- Adapter between a 40 mm servo and the housing of a linear axis; another motor should need only another adapter.
- Datum: the shared axis of motor and screw, and the housing's end face.
- Motor side: 30 mm pilot, four M4 screws on a 46 circle at 45 degrees.
- Housing side: 28 mm bore; four M3 threads through a 9.5 wall, on a 39 circle at 30 degrees above and below level.
- The motor shaft passes through, and a coupling 20 across may reach in.
- Straight drivers pass at 26.5 either side of the axis, each in a 4 mm path that must stay free.
- Torque 0.95 N m at peak, reversing.
- 1,200 a year, indoors.

Two centrings back to back do the work: a bored 30 H7 pilot seat, 4 deep, for the motor, and a 27.96 spigot, 2 long, for the 28 bore. A 25 hole joins them and clears the coupling by 2.5 all round.

The outline is 42 square. That covers the motor and leaves 3.5 mm to the driver paths, whose inner edges lie 24.5 from the axis.

At 11 thick, the flange can sink its own screw heads 3.5 deep, below the face where the motor seats. An M3 x 16 then passes 7.5 of metal and engages 8.5 of the 9.5 wall. Torque is no problem: 950 / (4 x 19.5) = 12 N a screw. The counterbores are tight, with 1.1 mm to the flange's edge, so their position matters.

It is milled from 6061-T6 plate in two set-ups and anodised. A new motor pattern changes the motor side.

The part in FreeCAD (millimetres):

```python
"""Motor flange. The housing's end face is x = 0, with the motor toward -x; z is up, and the shared axis runs along x at y = 0, z = 22."""

import math
import FreeCAD as App
import Part
from FreeCAD import Vector

AXIS_Z = 22
EDGE = 0.5
LEAD_IN = 0.3
M3, M4 = 3, 4
CLEARANCE = {M3: 3.4}
COUPLING_BORE = 28
FLANGE_W, FLANGE_T, FLANGE_BEVEL = 42, 11, 1
PILOT_D, PILOT_DEPTH, MOTOR_CIRCLE = 30, 4, 46  # 40 mm servo: pilot 30 H7, M4 on a 46 circle
FLANGE_BORE, FLANGE_SPIGOT_L, FLANGE_SPIGOT_PLAY = 25, 2, 0.04
FLANGE_CIRCLE, FLANGE_ANGLE, FLANGE_BORE_D, FLANGE_BORE_DEPTH = 39, 30, 6, 3.5
SIDES = (1, -1)
X = Vector(1, 0, 0)


def four_holes(circle, angle):
    """Four places (y, z) on a circle about the screw, at an angle above and below the level."""
    angle = math.radians(angle)
    return [(a * circle / 2 * math.cos(angle), AXIS_Z + b * circle / 2 * math.sin(angle)) for a in SIDES for b in SIDES]


FLANGE_SCREWS = four_holes(FLANGE_CIRCLE, FLANGE_ANGLE)
MOTOR_SCREWS = four_holes(MOTOR_CIRCLE, 45)


def rod(d, x, length, y=0, z=AXIS_Z):
    """A cylinder along +x from x."""
    return Part.makeCylinder(d / 2, length, Vector(x, y, z), X)


def seat(x, d, depth, lead_in=LEAD_IN):
    """A flat-bottomed bore with a lead-in chamfer."""
    mouth = Part.makeCone(d / 2 + lead_in, d / 2, lead_in, Vector(x, 0, AXIS_Z), X)
    return mouth.fuse(rod(d, x + lead_in, depth - lead_in))


flange = Part.makeBox(FLANGE_T, FLANGE_W, FLANGE_W, Vector(-FLANGE_T, -FLANGE_W / 2, AXIS_Z - FLANGE_W / 2))
corners = [e for e in flange.Edges if e.BoundBox.XLength > FLANGE_T / 2]
flange = flange.makeChamfer(FLANGE_BEVEL, corners)
rim = [e for e in flange.Edges if e.CenterOfMass.x < -FLANGE_T + 0.01]
flange = flange.makeChamfer(EDGE, rim)

spigot_r = (COUPLING_BORE - FLANGE_SPIGOT_PLAY) / 2
spigot = rod(2 * spigot_r, 0, FLANGE_SPIGOT_L - LEAD_IN)
spigot_end = Part.makeCone(spigot_r, spigot_r - LEAD_IN, LEAD_IN, Vector(FLANGE_SPIGOT_L - LEAD_IN, 0, AXIS_Z), X)
flange = flange.multiFuse([spigot, spigot_end]).removeSplitter()

through = FLANGE_T + FLANGE_SPIGOT_L + 2
flange = flange.cut(seat(-FLANGE_T, PILOT_D, PILOT_DEPTH))
flange = flange.cut(rod(FLANGE_BORE, -FLANGE_T - 1, through))
for y, z in FLANGE_SCREWS:
    flange = flange.cut(rod(CLEARANCE[M3], -FLANGE_T - 1, through, y, z))
    flange = flange.cut(rod(FLANGE_BORE_D, -FLANGE_T - 1, FLANGE_BORE_DEPTH + 1, y, z))
for y, z in MOTOR_SCREWS:
    flange = flange.cut(rod(M4, -FLANGE_T - 1, through, y, z))

result = flange.removeSplitter()
Part.show(result)
```
